- Four of these clamp a motor's two end brackets onto its housing, all three of aluminium. 24,000 a year.
- Datum: the seat under the head, z = 0, at the bottom of a counterbore 11 wide and 6.5 deep. Nothing may stand out of the counterbore.
- Clearance holes of 6.6 run from there to z = 203.5.
- There an M6 × 1 thread begins, 13.5 deep, in die-cast aluminium; the drilled hole ends 2 mm deeper.
- Clamp load 4 kN each, set at 20 °C. The frame then heats to 100 °C, and the bolt with it.
- Tightened from the head end only.

At 215 mm long, the bolt reaches 11.5 mm into the aluminium and stops 2 mm before the thread ends. Behind its 1 mm point, 10.5 mm hold with full thread, 1.75 diameters.

Heat adds to the load. Aluminium outgrows steel by 11 × 10⁻⁶ a kelvin, so 80 K can add some 180 MPa to the 4000 / 20.1 = 199 MPa from tightening. That is below the 640 MPa yield of class 8.8, so I use 23MnB4, hardened to that class.

A long thin bolt with a head is a cold-heading job at this number. The shank stays at the wire's 5.35 mm, the diameter on which an M6 thread is rolled, so nothing is turned. The thread is 24 long, its point included. The head is 10 wide, half a millimetre clear of the counterbore all round, and 6 high, so it sits 0.5 below the face. A 5 mm hexagon socket, 3.3 deep, takes the key from the front.

The tip must find its thread blind at the end of the long hole, where it can lie 0.3 off centre. A square tip, the full 6 mm wide, would catch on the rim of the thread's 5 mm core hole and could cross the thread. So the bolt has a 45° point down to 4 mm, formed on the blank before rolling. At 0.3 off centre its edge is 2.3 from the hole's axis, inside the core's 2.5; a 4.5 mm tip would be at 2.55 and could still catch. Under the head, a hardened bolt would crack at a sharp corner: there is a radius of 0.3, which at 5.95 across still enters the 6.6 hole.

The model, in CadQuery:

```python
"""Tie bolt. z = 0 is the seat under the head, as in the brief, but z runs the other way: the shank reaches down to z = -215."""

import math
import cadquery as cq

TIE_LENGTH = 215
TIE_HEAD = 10
TIE_KEY = 5
TIE_SIZE, TIE_SHANK, TIE_ROLLED, TIE_SOCKET = 6, 5.35, 24, 3.3  # M6, rolled on wire of its pitch diameter
TIE_POINT, TIE_FILLET = 4, 0.3  # width of the tip, whose 45 degree point is formed before rolling; radius under the head
LEAD_IN = 0.5

crest, tip = TIE_SIZE / 2, -TIE_LENGTH

bolt = (
    cq.Workplane("XZ")
    .moveTo(0, tip)
    .lineTo(TIE_POINT / 2, tip)
    .lineTo(crest, tip + crest - TIE_POINT / 2)
    .lineTo(crest, tip + TIE_ROLLED)
    .lineTo(TIE_SHANK / 2, tip + TIE_ROLLED)
    .lineTo(TIE_SHANK / 2, -TIE_FILLET)
    .tangentArcPoint((TIE_SHANK / 2 + TIE_FILLET, 0), relative=False)
    .lineTo(TIE_HEAD / 2, 0)
    .lineTo(TIE_HEAD / 2, TIE_SIZE - LEAD_IN)
    .lineTo(TIE_HEAD / 2 - LEAD_IN, TIE_SIZE)
    .lineTo(0, TIE_SIZE)
    .close()
    .revolve(360, (0, 0, 0), (0, 1, 0))
)

socket = (
    cq.Workplane("XY", origin=(0, 0, TIE_SIZE))
    .polygon(6, TIE_KEY / math.cos(math.pi / 6))
    .extrude(-TIE_SOCKET)
)

result = bolt.cut(socket)
```
